A right-handed propeller is wanted for a slow underwater vehicle, two a year, running in a round passage of 152 mm bore at 1,590 rpm and 0.6 N m, 1.2 N m at peak, in both directions. Measured back from the end of its 10 mm shaft, a 3 x 18 mm cross pin sits at 17 mm, a fixed nose 36 mm across ends at 22 mm, and fixed struts end at 24 mm; the shaft's end has an M4 thread. It works in seawater on a vehicle that moves at about 0.8 m/s, must bear 80 N of thrust either way, and comes off for replacement with a hexagon key.

At two a year a mould makes no sense, and twisted blades take long milling, so I print it in PA12, which neither corrodes nor soaks up much water.

Three blades have a constant pitch of 80 mm. At 26.5 turns a second that is 2.1 m/s without slip, which leaves the slip a slow, hard-pushing vehicle needs. The tips reach about 73.3 mm radius, 2.7 mm from the wall. Elliptical sections work alike in both directions.

Each blade carries about 27 N. With 34 mm of lever to the hub, the root, about 24 x 5.5 mm, sees 13 MPa. That suits printed nylon.

A slot in the hub's back drops over the cross pin and shuts it in. At 1.2 N m each pin end presses with 85 N, about 7 MPa. A sunk M4 screw through the rounded nose holds the hub on against outward thrust, but carries no torque. The hub starts 1.5 mm clear of the fixed nose.

The part in FreeCAD (millimetres):

```python
"""Right propeller. z runs outward along the shaft, whose end, the brief's datum, lies at z = 46."""

import math
import FreeCAD as App
import Part
from FreeCAD import Vector

Z = Vector(0, 0, 1)
SHAFT_D = 10
SHAFT_END = 46
PIN_Z = 29
HUB_Z = 25.5
BLADE_Z = 39
PITCH = 80
MAIN_PROP_D = 148


def ellipse(r, chord, thick, angle):
    """A blade section across x = r, its chord turned by an angle from y towards z."""
    c, s = math.cos(angle), math.sin(angle)
    center = Vector(r, 0, BLADE_Z)
    major = center + Vector(0, c, s) * (chord / 2)
    minor = center + Vector(0, -s, c) * (thick / 2)
    return Part.Wire([Part.Ellipse(major, minor, center).toShape()])


diameter = MAIN_PROP_D
hand = 1

tip = diameter / 2 - 1
sections = []
for r, chord, thick in ((11, 20, 6), (0.42 * tip, 32, 4.5), (0.68 * tip, 38, 3.2), (0.9 * tip, 29, 2.4), (tip, 13, 1.8)):
    sections.append(ellipse(r, chord, thick, hand * math.atan2(PITCH, 2 * math.pi * r)))
blade = Part.makeLoft(sections, True, False, False, 8)

# The hub's half section, with a nose of radius 22
p, q = Vector(15, 0, SHAFT_END + 4), Vector(6, 0, SHAFT_END + 18)
chord_line = q - p
bulge = 22 - math.sqrt(22 ** 2 - chord_line.Length ** 2 / 4)
outward = Vector(chord_line.z, 0, -chord_line.x).normalize()
middle = (p + q) * 0.5 + outward * bulge
bottom, top = Vector(0, 0, HUB_Z), Vector(0, 0, SHAFT_END + 18)
rim = Vector(17, 0, HUB_Z)
profile = Part.Wire([
    Part.LineSegment(bottom, rim).toShape(),
    Part.LineSegment(rim, p).toShape(),
    Part.Arc(p, middle, q).toShape(),
    Part.LineSegment(q, top).toShape(),
    Part.LineSegment(top, bottom).toShape(),
])
hub = Part.Face(profile).revolve(Vector(0, 0, 0), Z, 360)

blades = [blade.rotated(Vector(0, 0, 0), Z, angle) for angle in (30, 150, 270)]
part = hub.fuse(blades).removeSplitter()

# Shaft bore, screw hole and the screw head's recess
bores = [
    Part.makeCylinder((SHAFT_D + 0.25) / 2, SHAFT_END - HUB_Z + 0.5, Vector(0, 0, HUB_Z - 0.5)),
    Part.makeCylinder(4.5 / 2, 9.5, Vector(0, 0, SHAFT_END - 0.5)),
    Part.makeCylinder(8 / 2, 12, Vector(0, 0, SHAFT_END + 8)),
]
pin_slot = Part.makeBox(21, 3.2, 10, Vector(-21 / 2, -3.2 / 2, PIN_Z + 1.8 - 10))
part = part.cut(bores + [pin_slot]).removeSplitter()

result = part
Part.show(result)
```
